- 16,000 a year are needed of this member, which joins a front and a rear post of an equipment rack at floor or roof and keeps them square.
- Positions: "back" from each post's mounting face (the two faces are 740 mm apart), "in" from the rack's side, "up" from the floor.
- Each post offers a lip with its inner face 20 in, ending 98 back. It has 11 mm holes for M10 screws from outside at back/up 78/24.5 and 78/66.5, and a 6.2 mm hole at 90/45.5.
- Each post's face, 2.5 thick, has a slot from 19.5 to 24.5 in, 10.2 high, centred 35.5 up. A beam covers it in front.
- Keep clear of nuts and screw ends that lie from 23.3 in and reach 13.5 back, of a beam flange whose top is 2.5 up, and of equipment from 75 in.
- Carries 102 N m at each end.
- An M6 earth lug is connected here; the room is dry.

The moment at the ends asks for height, so I make a channel 84 high with 25 mm flanges turned inward, well short of the equipment. At the nut holes the stress is about 102,000 / 6,300 = 16 MPa. The channel is 712 long: its ends stop 14 behind the mounting faces, clear of the nuts and screw ends, and its underside passes 1 mm over the beam's flange.

A 10 mm tab at each end enters the post's slot and stops 0.4 short of the mounting face, so it can't push on the beam. With a 6 mm half-sheared peg in the lip, it squares the corner over a lever of 89 mm. The tab sits 10 off the middle, so a brace held upside down won't enter. It widens at 45 degrees toward its root.

The screws come from outside, so the web has 14 mm holes for clinch nuts, and one 6 mm hole for an earth stud. It is 2.5 mm galvanised steel from a progressive die, powder coated with the contact areas masked.

The part in OpenSCAD (millimetres):

```openscad
// Side brace. Origin: the middle of the web's outside, which is x = 0; the channel opens toward -x.

$fn = 96;

MOUNT_DEPTH = 740;
T = 2.5; // sheet of all members
BEND_R = 2.5; // inside radius of all bends
CORNER_R = 3;
NUT_HOLE = 14;
PEG_D = 6; // half-sheared
PEG_H = 1.5;
BRACE_L = 712;
BRACE_H = 84;
BRACE_FLANGE = 25;
BRACE_BACK = 78; // the two screws at each end
BRACE_PITCH = 42;
BRACE_GAP = 1; // over the beams' flanges
BRACE_UP = T + BRACE_GAP + BRACE_H / 2;
BRACE_SPAN = MOUNT_DEPTH - 2 * BRACE_BACK;
BRACE_PEG_BACK = 90; // a peg in the post's lip
BRACE_PEG_SPAN = MOUNT_DEPTH - 2 * BRACE_PEG_BACK;
TAB_W = 10; // a tab in the post's face, behind the beam
TAB_L = 5;
TAB_R = 0.5;
TAB_UP = 35.5;
TAB_BACK = 0.4;
STUD_D = 6;
TAB_TIP = MOUNT_DEPTH / 2 - TAB_BACK;
TAB_FLARE = TAB_TIP - TAB_L - BRACE_L / 2;
// the 45 degree flare runs on into the web by T
TAB_EDGE = [
    [BRACE_L / 2 - T, TAB_W / 2 + TAB_FLARE + T],
    [TAB_TIP - TAB_L, TAB_W / 2],
    [TAB_TIP, TAB_W / 2]
];
TAB = [
    for (way = [1, -1], i = [0:2])
        let (p = TAB_EDGE[way > 0 ? i : 2 - i])
            [p[0], TAB_UP - BRACE_UP + way * p[1]]
];
EPS = 0.01;

// A bar's section from the flanges' rims toward +x, with its two corners there rounded.
module bar(depth, height, radius, past = 0) {
    translate([-BRACE_FLANGE, 0])
        hull() {
            translate([-past, -height / 2])
                square([depth - radius + past, height]);
            for (side = [-1, 1])
                translate([depth - radius, side * (height / 2 - radius)])
                    circle(r = radius);
        }
}

// The brace seen along z, with the flanges' corners rounded.
module outline() {
    hull() {
        translate([-T, -BRACE_L / 2])
            square([T + EPS, BRACE_L]);
        for (side = [-1, 1])
            translate([CORNER_R - BRACE_FLANGE, side * (BRACE_L / 2 - CORNER_R)])
                circle(r = CORNER_R);
    }
}

module channel() {
    intersection() {
        rotate([90, 0, 0])
            linear_extrude(BRACE_L + 2 * EPS, center = true)
                difference() {
                    bar(BRACE_FLANGE, BRACE_H, BEND_R + T);
                    bar(BRACE_FLANGE - T, BRACE_H - 2 * T, BEND_R, past = EPS);
                }
        linear_extrude(BRACE_H + 2 * EPS, center = true)
            outline();
    }
}

module tab() {
    translate([-T, 0, 0])
        rotate([90, 0, 90])
            linear_extrude(T)
                offset(r = TAB_R)
                    offset(delta = -TAB_R)
                        polygon(TAB);
}

module pegs() {
    for (side = [-1, 1])
        translate([-EPS, side * BRACE_PEG_SPAN / 2, 0])
            rotate([0, 90, 0])
                cylinder(d = PEG_D, h = PEG_H + EPS);
}

module web_hole(y, z, d) {
    translate([-T - EPS, y, z])
        rotate([0, 90, 0])
            cylinder(d = d, h = T + 2 * EPS);
}

difference() {
    union() {
        channel();
        tab();
        mirror([0, 1, 0])
            tab();
        pegs();
    }

    // half-shears: a peg outside, a pit inside
    translate([-T, 0, 0])
        pegs();

    // nut holes
    for (y = [-1, 1], z = [-1, 1])
        web_hole(y * BRACE_SPAN / 2, z * BRACE_PITCH / 2, NUT_HOLE);

    // stud hole
    web_hole(BRACE_SPAN / 2, 0, STUD_D);
}
```
